- Locks a drone's folding arm open. It is worked by hand through 90° and must stay shut under load.
- Datum: the hinge's middle on the arm's axis; x outward, z up. The arm turns on an upright pin at (0, 16).
- The lever turns on a 6 mm pin at (50, −49), between ears 46.6 mm apart. Shut, it lies toward −x, outside y = −48. After 90° its heel meets the hinge's fixed wall at y = −36, which stops it.
- It pushes two teeth on the arm, 12.5 to 23 mm above and below the axis, near (38, −47). The push acts 55 mm from the arm's pin and must draw the arm through its last 3°, on to two stop screws that are set so that the lever shuts with 60 N.
- The arm's motor twists it with 45 N m.
- A catch, 20 mm high, pivots in the lever on a 4 mm pin at (−38, −57). Its spring, 5.4 mm across and 21.7 mm long when fitted, lies along x at y = −51.8.
- A magnet, 8 × 14 mm, stands at x = 14 with its end at y = −38.
- 1,200 a year, used outdoors.

Drawing the arm through 3° at 55 mm takes 2.9 mm, so the lever carries an eccentric with 3 mm of throw. It rests 5° past centre: the 820 N that the motor's twist puts on the teeth presses the lever shut. A flat on the eccentric faces the teeth after a quarter turn and frees the arm.

The eccentric is cut only above and below a 24 mm waist, at the teeth's two levels. The grip ends 108 mm from the pin, so 60 N of hand force gives 6.5 N m.

7075-T6 is milled from solid, since the cam surfaces, the slot and the bores lie in different directions. A 20.4 mm slot takes the catch, with a blind bore behind it for the spring. The magnet sits in a 4 mm deep seat. Two long pockets on the inner side save weight and leave the outer face smooth for the hand.

The model, in build123d:

```python
"""Lock lever. Its eccentric draws the arm through the last 3 degrees on to the stop screws, and rests past centre; a quarter turn brings the flat to the teeth."""

import math
from build123d import *

LEVER_SWING = 90
PIN = (0, 16)
LEVER_PIN = (50, -49)
CATCH_PIN = (-38, -57)
FORK_BACK = -36
LEVER_H, LEVER_WAIST, LEVER_IN, LEVER_OUT, LEVER_END = 46, 24, -48, -64, -58
LEVER_BORE, LEVER_POCKET, LEVER_POCKET_FLOOR = 6.04, (-25, 19), -60
CAM_R, CAM_THROW, CAM_PUSH, CAM_OVER, CAM_FLAT, LEVER_HUB_R = 9.5, 3, 170, 5, 5, 12  # an eccentric: it pushes toward 170 degrees and shuts 5 past centre
CATCH_H = 20
CATCH_BACK = 10
SPRING_Y = 5.2
SPRING_HOLE = 20
SPRING_D = 5.4
MAGNET_AT = 14
MAGNET_SEAT = 4
CUT = Mode.SUBTRACT
SIDE = Plane.XZ  # sketch in x and z; its normal is -y


def sin(angle):
    return math.sin(math.radians(angle))


def cos(angle):
    return math.cos(math.radians(angle))


def tan(angle):
    return math.tan(math.radians(angle))


def polar(r, angle, about=(0, 0)):
    return about[0] + r * cos(angle), about[1] + r * sin(angle)


def oblong(x0, x1, y0, y1, r=0):
    return [(x0, y0, r), (x1, y0, r), (x1, y1, r), (x0, y1, r)]


def outline(points):
    """A sketch through corners (u, v) or (u, v, radius)."""
    if sum(a[0] * b[1] - a[1] * b[0] for a, b in zip(points, [*points[1:], points[0]])) < 0:
        points = points[::-1]
    with BuildSketch() as sketch:
        Polygon(*[p[:2] for p in points], align=None)
        for p in points:
            if len(p) > 2 and p[2]:
                fillet(sketch.vertices().sort_by_distance((*p[:2], 0))[0], p[2])
    return sketch.sketch


def prism(shape, start, end, plane=Plane.XY, mode=Mode.ADD, draft=0):
    """Extrudes an outline along the plane's normal; with draft it narrows toward its end."""
    face = (plane.offset(start) * (outline(shape) if isinstance(shape, list) else shape)).faces()
    way = plane.z_dir * math.copysign(1, end - start)
    return extrude([f if f.normal_at().dot(way) > 0 else -f for f in face], abs(end - start), dir=way, taper=draft, mode=mode)


def rod(d, a, b, mode=Mode.ADD, end_d=None):
    """A cylinder from a to b; with end_d a cone."""
    way = Vector(b) - Vector(a)
    plane = Plane(a, z_dir=way)
    return add(Solid.make_cone(d / 2, end_d / 2, way.length, plane) if end_d else Solid.make_cylinder(d / 2, way.length, plane), mode=mode)


def post(d, at, z0, z1, mode=Mode.ADD, draft=0):
    """An upright cylinder; with draft it narrows toward z1."""
    return rod(d, (*at, z0), (*at, z1), mode, d - 2 * abs(z1 - z0) * tan(draft) if draft else None)


CAM_AT = polar(CAM_THROW, CAM_PUSH - CAM_OVER, LEVER_PIN)

top, heel = LEVER_H / 2, LEVER_PIN[0] + FORK_BACK - LEVER_PIN[1]
plan = [(LEVER_END, LEVER_IN, 2), (24, LEVER_IN, 7), (45, LEVER_PIN[1] + LEVER_HUB_R, 12), (heel, LEVER_PIN[1] + LEVER_HUB_R, 13), (heel, -61, 2),
        (20, LEVER_OUT - 2, 200), (LEVER_END, LEVER_OUT + 1, 3)]
back = CATCH_PIN[0] + CATCH_BACK
flat = math.degrees(math.atan2(PIN[1] - LEVER_PIN[1], PIN[0] - LEVER_PIN[0])) - LEVER_SWING
with BuildSketch() as relief:
    add(outline([(23, -30), (23, -56, 2.6), (LEVER_PIN[0], -56), (LEVER_PIN[0], -30)]))
    with Locations(CAM_AT):
        Circle(CAM_R, mode=CUT)
    fillet(relief.vertices().sort_by_distance((40, -56, 0))[0], 2.6)
    with Locations(Location(LEVER_PIN, flat) * Pos(CAM_FLAT + 15, 0)):
        Rectangle(30, 50)
with BuildPart() as lever:
    prism(plan, -top, top)
    for up in (1, -1):
        prism(relief.sketch, up * LEVER_WAIST / 2, up * top, mode=CUT)
    prism(oblong(-70, back, -70, -40), -CATCH_H / 2 - 0.2, CATCH_H / 2 + 0.2, mode=CUT)
    post(LEVER_BORE, LEVER_PIN, -top, top, CUT)
    for up in (1, -1):
        prism(oblong(*LEVER_POCKET, up * 6.5, up * (top - 3), 4.5), -LEVER_IN, -LEVER_POCKET_FLOOR, SIDE, CUT)
    post(4, CATCH_PIN, -top, top, CUT)
    rod(SPRING_D + 0.3, (back, CATCH_PIN[1] + SPRING_Y, 0), (back + SPRING_HOLE, CATCH_PIN[1] + SPRING_Y, 0), CUT)
    rod(8.1, (MAGNET_AT, LEVER_IN, 0), (MAGNET_AT, LEVER_IN - MAGNET_SEAT, 0), CUT)

result = lever.part
```
